On the right side of a gripper's finger holder, two loose 4 mm pivot pins end 1 mm proud of a flat aluminium core and must be kept from sliding out. With the middle of the core's lower edge as datum, the pins are at (−17, 15) and (4, 17.5) mm and two M3 threads for the finger's screws are at (−6, 4) and (6, 4). The core's side is 40 mm long at its base, with ears of 4.5 mm radius round the pins and an outer end 11 mm high. Staff wipe the tool by hand between shifts, so its top and ends should have no sharp outer edges; 1,500 a year.

The cover follows the core's outline, so there is no ledge to collect dirt and both pins are fully hidden.

It is 2.5 mm thick. Two blind recesses, 4.1 mm across and 1.2 mm deep, take the pin ends with 0.2 mm to spare in depth and leave 1.3 mm of metal outside them. The pins therefore locate the cover, and the two screw holes can be a plain 3.4 mm clearance. The same screws that hold the finger clamp the cover, so it needs no fixings of its own.

The outer edge gets a 2 mm round for the wiping cloth, except along the straight base, which stays square. I mill it from 6061-T6 like the core, so outline, recesses and holes share one reference.

The part in FreeCAD (millimetres):

```python
"""Right cover."""

import math

import FreeCAD as App
import Part
from FreeCAD import Vector

M3 = 3
CLEAR = {M3: 3.4}
HOLDER_LEN = 40
COVER_T = 2.5
COVER_ROUND = 2
HOLDER_HINGE, HOLDER_LINK = (-17, 15), (4, 17.5)  # pins under the covers
EAR_R, SADDLE_H, HEEL_H, SADDLE_END, HOLDER_BLEND = 4.5, 16, 11, -4, 3.2
FINGER_SCREWS = [(-6, 4), (6, 4)]
COVER_PIN_D, COVER_PIN_DEEP = 4.1, 1.2  # the pins' ends locate the covers


def near(edges, *points):
    """Of these edges, the one nearest to each point."""
    return [min(edges, key=lambda e: e.CenterOfMass.distanceToPoint(p)) for p in points]


def on_circle(center, angle):
    """The point of an ear's outline at this angle, in radians."""
    return Vector(center[0] + EAR_R * math.cos(angle), 0, center[1] + EAR_R * math.sin(angle))


def tangent_point(point, center, side):
    """Where the line from a point touches an ear; side is 1 or -1."""
    dx, dz = point.x - center[0], point.z - center[1]
    return on_circle(center, math.atan2(dz, dx) + side * math.acos(EAR_R / math.hypot(dx, dz)))


def holder_outline():
    half = HOLDER_LEN / 2
    heel, foot = Vector(half, 0, HEEL_H), Vector(SADDLE_END, 0, SADDLE_H)
    slope = tangent_point(heel, HOLDER_LINK, 1)
    ramp = tangent_point(foot, HOLDER_LINK, -1)
    # the hinge's ear meets the saddle and the end of the holder
    x, z = HOLDER_HINGE
    saddle = Vector(x + math.sqrt(EAR_R**2 - (SADDLE_H - z) ** 2), 0, SADDLE_H)
    end = Vector(-half, 0, z - math.sqrt(EAR_R**2 - (half + x) ** 2))
    low_left, low_right = Vector(-half, 0, 0), Vector(half, 0, 0)
    curves = [
        Part.LineSegment(low_left, low_right),
        Part.LineSegment(low_right, heel),
        Part.LineSegment(heel, slope),
        Part.Arc(slope, on_circle(HOLDER_LINK, math.pi / 2), ramp),
        Part.LineSegment(ramp, foot),
        Part.LineSegment(foot, saddle),
        Part.Arc(saddle, on_circle(HOLDER_HINGE, math.radians(120)), end),
        Part.LineSegment(end, low_left),
    ]
    return Part.Face(Part.Wire([c.toShape() for c in curves]))


cover = holder_outline().extrude(Vector(0, -COVER_T, 0))
corners = [
    (HOLDER_LEN / 2, HEEL_H),
    (SADDLE_END, SADDLE_H),
    (HOLDER_HINGE[0] + EAR_R, SADDLE_H),
    (-HOLDER_LEN / 2, HOLDER_HINGE[1] - EAR_R),
]
cover = cover.makeFillet(HOLDER_BLEND, near(cover.Edges, *[Vector(x, -COVER_T / 2, z) for x, z in corners]))

outer = min(cover.Faces, key=lambda f: f.CenterOfMass.y)
cover = cover.makeFillet(COVER_ROUND, [e for e in outer.Edges if e.CenterOfMass.z > 0.1])

down = Vector(0, -1, 0)
holes = [Part.makeCylinder(CLEAR[M3] / 2, COVER_T + 2, Vector(x, 1, z), down) for x, z in FINGER_SCREWS]
holes += [
    Part.makeCylinder(COVER_PIN_D / 2, COVER_PIN_DEEP, Vector(x, 0, z), down)
    for x, z in (HOLDER_HINGE, HOLDER_LINK)
]
for hole in holes:
    cover = cover.cut(hole)

result = cover
Part.show(result)
```
